To keep a motor-driven carriage from running into a tailstock, a rubber bumper 10 mm long with an M4 stud has to stand ahead of it, its striking face 20 mm in front of the tailstock's front edge. The support starts from a flat face 143 mm behind that edge, where an M4 screw can come through from the rear, and the drive can push on the bumper with 1,000 N. A circuit board's edge runs 7 mm below the bumper's axis; 20 supports are needed a year.

The distance from the mounting face to the bumper's foot is 143 + 20 − 10 = 153 mm, and a plain round rod is the simplest thing to span it. It is sawn from 6061-T6 bar, faced to length, and tapped M4 × 12 mm deep at both ends: one for the bumper's stud, one for the fixing screw.

The board below limits the radius to less than 7 mm. A 12 mm rod leaves 1 mm of air.

Under 1,000 N its chamfered and tapped end faces bear 1,000 / 86 = 12 MPa. Held at one end only, it would buckle at π² × 69,000 × 1,018 / (4 × 153²) = 7.4 kN, so the slim rod has ample reserve. The ends are lightly chamfered, and nothing else needs machining.

CAD program (CadQuery, mm):

```python
"""Carriage stop rod. Carries the bumper that stops the carriage short of the tail collet, wherever the tailstock is set.
z = 0 is the end that takes the bumper, 10 ahead of the tailstock's front edge; z runs back to the mounting face."""

import cadquery as cq

PITCH = {3: 0.5, 4: 0.7, 5: 0.8, 6: 1, 8: 1.25, 12: 1.75}
TAP_DRILL = {3: 2.5, 4: 3.3, 5: 4.2, 6: 5, 8: 6.8, 12: 10.2}
DRILL_POINT = 0.3  # height of a 118 degree point, times the diameter
BUMPER = 10
TAIL_END_X = (147, 157)
ARM_THICK = 4
STOP_ROD_D, TAIL_BUMPER_X = 12, -20  # the face that stops the carriage


def tapped(m, depth):
    """Blind threads, drilled three pitches deeper."""
    drill = TAP_DRILL[m]
    drill_depth = depth + 3 * PITCH[m]
    return (
        cq.Workplane("XZ")
        .polyline([
            (0, 0),
            (m / 2, 0),
            (m / 2, depth),
            (drill / 2, depth),
            (drill / 2, drill_depth),
            (0, drill_depth + DRILL_POINT * drill),
        ])
        .close()
        .revolve(360, (0, 0), (0, 1))
    )


d = STOP_ROD_D
length = TAIL_END_X[0] - ARM_THICK - TAIL_BUMPER_X - BUMPER
m = 4
lead = 0.4

thread = tapped(m, 12)

spacer = (
    cq.Workplane("XY")
    .circle(d / 2)
    .extrude(length)
    .faces("<Z or >Z")
    .edges()
    .chamfer(lead)
    .cut(thread)
    .cut(thread.mirror("XY").translate((0, 0, length)))
)

result = spacer
```
